- Job: a packing plate between a drone's thin floor and the two beams that carry its legs and payload.
- Datum: plate centre, x across the aircraft.
- Above: a painted aluminium floor, 0.6 mm thick, flat out to a radius of 206 mm.
- On that floor, inside the body, a floor frame lies over each beam: a welded-in box tube, 20 mm wide and 300 mm long, which takes the M4 screws.
- Below: two beams along x at y = ±105, each 14 mm wide. They bear on the plate out to x = ±148.
- M4 screws pass through at x = ±8 and ±140, y = ±105.
- Four M3 screws at (±48, ±24) hold electronics inside the body; their heads bear on this plate.
- Keep clear: a socket with a 20 mm flange at (0, -75), and aerial nuts at (±30, 160).
- Hard landing: the body presses on the beams with about 1.1 kN.
- Outdoors, wet at times. 200 needed a year.

The plate is squeezed rather than bent. With 1.1 kN over two strips of 14 × 296 mm the mean pressure is only 0.13 MPa, and a laminate stands far more where the beams' ends press harder. So weight decides the material. Phenolic laminate has about half the density of aluminium and stands the wet. I rout it from 2 mm sheet.

The outline is 340 × 226 mm. Two windows of 98 × 184 mm and two slots of 96 × 52 mm remove about 60 % of it.

The floor limits the length. At 340 mm the plate's corners reach a radius of 203 mm, inside the flat's 206 mm, and its ends at x = ±170 still lie beyond the beams' bearing. A 400 mm plate's corners would reach 228 mm, 22 mm past the flat, and hang free where the floor curves up.

What stays follows the loads. Strips at least 21 mm wide lie under the 14 mm beams, and a panel in the middle takes the four M3 heads. The slots also give the socket's flange its room, and the aerials lie outside the plate.

Window corners have 16 mm radii, so no crack starts from a sharp one. The screw holes are 4.5 and 3.4 mm, plain clearance.

The part in build123d (millimetres):

```python
"""Belly plate."""

from build123d import *

def mirrored(x, y):
    return [(x, y), (-x, y), (-x, -y), (x, -y)]


CLEARANCE = {3: 3.4, 4: 4.5, 5: 5.5}  # drills for metric screws
THIN = 2
BEAM_Y = 105
BELLY_BOLTS_X = (-140, -8, 8, 140)  # clear of the metal that the welds soften in the floor frames
POST_X, POST_Y = 48, 24
POSTS = mirrored(POST_X, POST_Y)
CORNER_R = 4
BELLY_PLATE = (340, 226)  # its corners stay on the floor's flat, 206 in radius
BELLY_WINDOW, BELLY_WINDOW_X = (98, 184), 109
BELLY_SLOT, BELLY_SLOT_Y = (96, 52), 64

with BuildPart() as plate:
    with BuildSketch():
        RectangleRounded(*BELLY_PLATE, CORNER_R)
        with Locations((BELLY_WINDOW_X, 0), (-BELLY_WINDOW_X, 0)):
            RectangleRounded(*BELLY_WINDOW, 4 * CORNER_R, mode=Mode.SUBTRACT)
        with Locations((0, BELLY_SLOT_Y), (0, -BELLY_SLOT_Y)):
            RectangleRounded(*BELLY_SLOT, 4 * CORNER_R, mode=Mode.SUBTRACT)
        with Locations(*[(x, y) for x in BELLY_BOLTS_X for y in (-BEAM_Y, BEAM_Y)]):
            Circle(CLEARANCE[4] / 2, mode=Mode.SUBTRACT)
        with Locations(*POSTS):
            Circle(CLEARANCE[3] / 2, mode=Mode.SUBTRACT)
    extrude(amount=THIN)

result = plate.part
```
